This hub joins two folding blades to a drone's rotor, 6,000 times a year. It sits on the flat top of the rotor cap, centred by a shaft head 16 mm across and 2 mm high, over M4 threads at (±12, ±13.5) mm. The blades turn about vertical axes at (±33, 0); their roots are 22 mm wide and 8 mm thick with a 10 mm bore, and run between 1 mm nylon washers with a spring washer, 0.5 mm thick, that sets the friction. A flat strap with M5 holes on the same axes closes the top. At 4,060 rpm each blade pulls outward with 2.1 kN; thrust peaks at 147 N and torque at 6.5 N m. Each blade must fold at least 90 degrees either way.

The 2.1 kN pull decides the shape. If the M5 bolts carried it, they would bend and their tightness would set the blade's friction. So a 9.9 mm post, milled in one with the hub, carries each blade, and the bolt only clamps the strap onto it.

The pull acts 5.8 mm above the post's foot: 12 N m, or about 135 MPa round the thread even without the strap's help. That calls for 7075-T6, milled from a block and anodised.

The posts stand 10.8 mm high. Root and nylon washers take 10 mm, and the remaining 0.8 mm lets the spring washer work without being pressed solid.

A block 38 x 18 mm between the posts supports the strap and stops the blades at about 106 degrees. The 8 mm base widens to 38 mm beside it, so the M4 heads clear the block. A 16 mm recess, 2.3 mm deep, centres the hub on the shaft head.

The part in OpenSCAD (millimetres):

```openscad
/* Propeller hub. The blades hang on its two posts, and fold until they meet the block in its middle. The bolts clamp the strap hard on posts and block; a wave washer under each blade sets its friction. */

$fn = 96;
eps = 0.01;

PITCH = 0.8;  // M5
CLEAR = 4.5;  // M4
SHAFT_HEAD = [16, 2];
HUB_T = 8;
HUB_BLOCK = [38, 18];
HUB_END = 11;
HUB_WING = [36, 38];
HUB_BORE = 12;
HUB_SCREWS = [for (x = [-12, 12], y = [-13.5, 13.5]) [x, y]];
PIVOT_X = 33;
BLADE_ROOT = [22, 8];
BLADE_BORE = 10;
BLADE_WASHER = [10.2, 20, 1];
SPRING_GAP = 0.8;
BLADE_STACK = SPRING_GAP + BLADE_ROOT[1] + 2 * BLADE_WASHER[2];

PIVOTS = [[PIVOT_X, 0], [-PIVOT_X, 0]];
HUB_RECESS = SHAFT_HEAD[1] + 0.3;
POST_D = BLADE_BORE - 0.1;
POST_THREAD = 11;

module rounded_rectangle(size, r) {
    offset(r = r) square([size[0] - 2 * r, size[1] - 2 * r], center = true);
}

// A tapped hole, down from the origin. It is plain at its major diameter, with three pitches of pilot under it.
module tapped_hole(d, pitch, depth) {
    r = d / 2;
    core = r - pitch / 2;
    end = depth + 3 * pitch;
    rotate_extrude()
        polygon([
            [0, eps], [0, -end - 0.6 * core], [core, -end],
            [core, -depth], [r, -depth], [r, eps]
        ]);
}

module hub_shape() {
    offset(r = -2.99) offset(delta = 2.99) {
        hull()
            for (at = PIVOTS) translate(at) circle(HUB_END);
        rounded_rectangle(HUB_WING, 5);
    }
}

module hub_block_shape() {
    rounded_rectangle(HUB_BLOCK, 0.5);
}

difference() {
    union() {
        linear_extrude(HUB_T) hub_shape();
        linear_extrude(HUB_T + BLADE_STACK) hub_block_shape();
        for (at = PIVOTS)
            translate(at) cylinder(d = POST_D, h = HUB_T + BLADE_STACK);
    }
    translate([0, 0, -eps]) {
        cylinder(d = HUB_BORE, h = HUB_T + BLADE_STACK + 2 * eps);
        cylinder(d = SHAFT_HEAD[0], h = HUB_RECESS + eps);
        for (at = HUB_SCREWS)
            translate(at) cylinder(d = CLEAR, h = HUB_T + 2 * eps);
    }
    for (at = PIVOTS)
        translate([at[0], at[1], HUB_T + BLADE_STACK])
            tapped_hole(5, PITCH, POST_THREAD);
}
```
